Saw blades hang over two rubber-covered wheels on a hoist's gripper. This is the steel drum under the rubber. Distances are from its front edge.

- Two rubber sleeves of 168.1 mm bore are bonded on: a collar from 0 to 25 mm, then the tread.
- The blade's lane runs from 25 to 110 mm, and the tread must support all of it.
- A disc 161.8 mm across and 6 mm thick is welded inside, 3 mm from the front edge. Nothing else supports the rim.
- Load: 245 N from the blade, spread over the lane.
- The wheel sits at the end of a 480 mm arm, so keep it light.
- Six a year, with no special tooling.

Standard pipe of 168.3 x 4 mm comes close to this ring, but its diameter may be 1% off, which is 1.7 mm, and a skim to 168 mm takes only 0.3 mm: it might not clean up. So I saw 177.8 x 12.5 mm pipe to length and turn it to 168 mm outside and 162 mm inside. That gives both fits at once: 0.05 mm all round for the adhesive under the rubber, and a 162 mm bore that takes the disc with 0.1 mm to spare.

The length is 115 mm, which carries the tread 5 mm past the end of the lane, so the whole lane has rubber under it. A blade wide enough for its teeth to overhang the open side does bear on the rubber's edge.

Mass settles the wall. At 3 mm the rim weighs 1.4 kg; 6 mm would double that at the end of the arm, for a load of only 245 N. S235 welds to the disc without preparation. The outside stays plain, because the adhesive needs an even cylinder and the collar gives the shoulder that the blade's back runs against.

The model, in FreeCAD:

```python
"""Wheel rim."""

import FreeCAD as App
import Part
from FreeCAD import Vector

RIM_D = 168
RIM_WALL = 3
RIM_L = 115

outside = RIM_D
bore = RIM_D - 2 * RIM_WALL

tube = Part.makeCylinder(outside / 2, RIM_L).cut(Part.makeCylinder(bore / 2, RIM_L))

result = tube
Part.show(result)
```
